- Carries a robot's wrist drive below a shelf. Datum: the wrist axis, horizontal.
- One side: a servo motor, 60 mm square, 1.3 kg, pilot 50 × 3, M5 clearance holes on a 70 mm circle at 45 degrees.
- Other side: a reducer, flange 72 mm in diameter, pilot 50 × 4, M4 clearance holes on a 64 mm circle at 0 and 90 degrees. The motor's shaft enters it.
- Shelf: its end face is 14 high, centred 73 above the axis, and reaches 36 to one side of the axis and 109 to the other. It has M6 threads 44 apart and a 5 mm dowel midway. Screws go in from the side away from the shelf, and heads may not stand out.
- A sensor bracket is screwed on from below, 36 under the axis, with two M3 screws 28 apart.
- Peak torque about the axis: 30 N m.
- The product needs two, so 24 a year. One has its motor on the shelf's side, the other its reducer.

Motor and reducer must share one axis, and both have a 50 mm pilot. A single plate with one through bore centres them together, with no second part to align. The pilots take 3 and 4 of its 14 mm, so they can't touch.

I mill it from 6061 plate, 72 wide to match the reducer's flange. The motor's M5 threads lie at 45 degrees and the reducer's M4 at 0 and 90, so the two patterns miss each other. The M4 threads leave 2 mm to the side and lower edges.

The plate rises 80 above the axis, to the shelf's top. Two M6 screws in counterbores 6.5 deep hold it, and a dowel between them fixes its place. The counterbores leave 1.5 mm to the top edge, the thinnest place. Peak torque asks 30 / 0.044 = 680 N of each screw, carried by friction. The lower edge lies at 36 and has two M3 threads for the sensor bracket.

The part in build123d (millimetres):

```python
"""Hanger. The wrist motor is bolted to one face and its reducer to the other, both centred in one bore.
Drawn lying flat: the wrist axis is z, +y is up when fitted, and the shelf's end face meets the lower face, at z = -7."""

import math
from dataclasses import dataclass
from build123d import *

FRONT = (0, -1, 0)
UP = (0, 0, 1)
DOWN = (0, 0, -1)
BOTH = (-1, 1)
PITCH = {3: 0.5, 4: 0.7, 5: 0.8, 6: 1, 8: 1.25, 10: 1.5, 12: 1.75, 16: 2}
TAP_DRILL = {3: 2.5, 4: 3.3, 5: 4.2, 6: 5, 8: 6.8, 10: 8.5, 12: 10.2, 16: 14}
CLEARANCE = {3: 3.4, 4: 4.5, 5: 5.5, 6: 6.6, 8: 9, 10: 11, 12: 13.5}
COUNTERBORE = {3: 6.5, 4: 8, 5: 9.5, 6: 11, 8: 15, 10: 18, 12: 20}
LEAD_IN = 0.5


@dataclass(frozen=True)
class Servo:
    """A square-frame AC servo motor."""
    frame: float
    length: float
    pilot: float
    circle: float
    screw: int
    shaft: float
    shaft_l: float
    flange: float = 8
    power: float = 14  # its power socket; no other plug fits it


DOWEL = 5
SERVO_200, SERVO_400, SERVO_400_BRAKE = (Servo(60, length, 50, 70, 5, 14, 30) for length in (104, 108, 128))
TOOL_PLATE_Z = (-100, 70)
SHELF_T = 14
SHELF_TOP, SHELF_MID = TOOL_PLATE_Z[0] + SHELF_T, TOOL_PLATE_Z[0] + SHELF_T / 2
HANGER_SCREWS = (-22, 22)
WRIST_Z = -166
HANGER_W = 72
HANGER_T = 14
REDUCER_PCD = 64
HOME_Y = 14


def circle(pcd, count, z=0, start=0):
    turns = [math.radians(start + k * 360 / count) for k in range(count)]
    return [(pcd / 2 * math.cos(a), pcd / 2 * math.sin(a), z) for a in turns]


def symmetric(half):
    return half + [(-p[0], *p[1:]) for p in reversed(half)]


def outline(points, plane=Plane.XY):
    """A closed sketch; a third number rounds that corner."""
    with BuildSketch(plane) as sketch:
        Polygon(*[p[:2] for p in points], align=None)
        for x, y, radius in (p for p in points if len(p) == 3):
            fillet(sketch.vertices().sort_by_distance((x, y, 0))[0], radius)
    return sketch.sketch


def prism(points, plane, depth, mode=Mode.ADD):
    extrude(outline(points, plane), depth, dir=plane.z_dir, mode=mode)


def faces_at(points, out):
    return Locations(*[Plane(p, z_dir=out).location for p in points])


def drilled(points, out, d, depth):
    """Holes into the face that looks along out."""
    with faces_at(points, out):
        Cylinder(d / 2, depth, align=(Align.CENTER, Align.CENTER, Align.MAX), mode=Mode.SUBTRACT)


def tapped(points, out, size, depth, through=False):
    drilled(points, out, size, depth)
    if not through:
        drilled(points, out, TAP_DRILL[size], depth + 2.5 * PITCH[size])


def screw_holes(points, out, size, depth, sink=0):
    drilled(points, out, CLEARANCE[size], depth)
    if sink:
        drilled(points, out, COUNTERBORE[size], sink)


def mouths(points, out, d, size):
    """Chamfers the mouths of holes."""
    with faces_at(points, out):
        Cone(d / 2, d / 2 + size, size, align=(Align.CENTER, Align.CENTER, Align.MAX), mode=Mode.SUBTRACT)


def seat(points, out, d, depth, blind=False):
    """A reamed or bored H7 hole with a lead-in."""
    drilled(points, out, d, depth)
    if blind:
        drilled(points, out, d - 0.2, depth + 1.5)
    mouths(points, out, d, LEAD_IN)


half, top, t = HANGER_W / 2, SHELF_TOP - WRIST_Z, HANGER_T / 2
with BuildPart() as hanger:
    prism(symmetric([(half, -half, 8), (half, top)]), Plane.XY.offset(-t), HANGER_T)
    for s in BOTH:
        seat([(0, 0, s * t)], (0, 0, s), SERVO_200.pilot, HANGER_T)
    tapped(circle(SERVO_200.circle, 4, t, 45), UP, SERVO_200.screw, HANGER_T, through=True)
    tapped(circle(REDUCER_PCD, 4, t), UP, 4, HANGER_T, through=True)
    screw_holes([(y, SHELF_MID - WRIST_Z, t) for y in HANGER_SCREWS], UP, 6, HANGER_T, 6.5)
    seat([(0, SHELF_MID - WRIST_Z, -t)], DOWN, DOWEL, HANGER_T)
    tapped([(s * HOME_Y, -half, 0) for s in BOTH], FRONT, 3, 8.5)

result = hanger.part
```
